A free-running belt idler sits in the middle of a fixed axle between two steel walls. Something has to keep it there, on each side, without loading its bearings.

With the idler's middle as datum, the walls' inner faces are at 126 mm each way. The axle is 19.96 in diameter. The idler is 56 wide, and its two 6004 bearings end flush with its faces at 28. Their inner rings measure 27 across, and the seals begin right outside that. Nothing stands between the two inner rings, so pressing them together would load the balls sideways.

The belt pushes the idler along the axle only lightly. The place is dry and covered. Each product has two idlers with one of these on both sides: 600 a year.

The part only fills a gap, so a piece of steel tube does, sawn to length, tumbled and zinc-plated.

The gap from bearing to wall is 126 - 28 = 98. The spacer is 97.6 long. With one on each side the idler keeps 0.8 of total end play, so tightening the walls can never squeeze the inner rings together. Plating adds under 0.02 to the length and doesn't matter here.

The outside is 25, which bears on the 27 inner ring and stays clear of the seal. The bore is 21: it slips over the axle with 0.5 all round, even with plating inside. That leaves a 2 mm wall and 145 mm² of section, far more than a light side push needs.

The model, in CadQuery:

```python
"""Idler spacer."""

import cadquery as cq

FRAME_HALF = 126
IDLER_W = 56

IDLER_PLAY = 0.4


def ring(bore, d, z0, z1):
    return (
        cq.Workplane("XY", origin=(0, 0, z0))
        .circle(d / 2)
        .circle(bore / 2)
        .extrude(z1 - z0)
    )


def make_idler_spacer():
    """Short enough never to clamp the bearings. Drawn along z from one of its ends, not from the idler's middle."""
    return ring(21, 25, 0, FRAME_HALF - IDLER_W / 2 - IDLER_PLAY)


result = make_idler_spacer()
```
